A lithium polymer pack rattles in its bay unless something takes up the play above it. Please find the simplest piece that does this.

The pack measures 88 × 47 × 34.5 mm and weighs 320 g. It lies on a door, which is our datum. The bay's roof is 37.3 mm above the door, and the pack's top is flat. The piece is fixed to the roof before the pack goes in from below.

The pack swells with age, and the piece must give way without pressing hard on the cells. The robot is turned upside down for cleaning and knocks against furniture. Production is 50,000 a year.

The gap above the pack is 37.3 − 34.5 = 2.8 mm. A soft foam pad 4 mm thick fills it with 30 % of squeeze, so it stays in contact over the pack's tolerances.

It needs to press harder than the pack's weight of 3.1 N, or the pack drops away from its door when the robot is upside down. Soft foam gives about 10 kPa at this squeeze. On 40 × 20 mm that makes 8 N.

The pad covers only a fifth of the pack's top. As the cells swell, the force therefore rises slowly at first, while the foam's pores close. Beyond about 70 % of squeeze, at 1.2 mm, the foam turns hard. That leaves 2.8 − 1.2 = 1.6 mm for swelling, or 5 % of the pack's height. Lithium polymer packs are usually given 8 to 10 %, and behind the door nobody sees the pack swell, so the pad as drawn falls short: it would press hard on an aged pack.

The roof needs a recess 2.1 mm deep over the pad, and the pad must be 7 mm thick. It then starts at 2.8 + 2.1 = 4.9 mm, again with 30 % of squeeze, and reaches 70 % at 2.1 mm, when the pack has swelled by 2.8 mm, or 8 %. Above the recess the roof rises by as much; it still clears the main board, but the battery's leads must be moved aside. A pack that has swelled further must be replaced.

A plain rectangle is cut from sheet on a steel-rule die with little waste, and is bonded to the roof. It fits either way round.

The part in build123d (millimetres):

```python
"""Battery pad. Keeps the pack from rattling, and gives as it swells.
Drawn unsqueezed; z = 0 is its face toward the pack, not the door, and its upper face is bonded to the bay's roof."""

from build123d import *

DRAFT = 0.6
ORIGIN = (0, 0)
BATTERY_PAD = 4


def rects(points, w, h, r=0):
    with BuildSketch() as sketch:
        with Locations(*points):
            RectangleRounded(w, h, r) if r else Rectangle(w, h)
    return sketch.sketch


def prism(outline, z0, z1, lean=DRAFT, on=Plane.XY):
    """The outline, true at z0, drawn to z1 with its sides leaning in by the draft angle."""
    solids, way = [], 1 if z1 > z0 else -1
    for face in outline.faces():
        with BuildPart() as feature:
            extrude(on.offset(z0) * face, abs(z1 - z0), dir=on.z_dir * way)
            if lean:
                sides = [f for f in feature.faces() if abs(f.normal_at().dot(on.z_dir)) < 0.5]
                draft(sides, Plane(on.offset(z0).origin, z_dir=on.z_dir * way), lean)
        solids += feature.solids()
    return solids


def pad(outline, z0, z1, lean=DRAFT, on=Plane.XY):
    add(prism(outline, z0, z1, lean, on))


outline = rects([ORIGIN], 40, 20)
thickness = BATTERY_PAD

with BuildPart() as cut:
    pad(outline, 0, thickness, 0)

result = cut.part
```
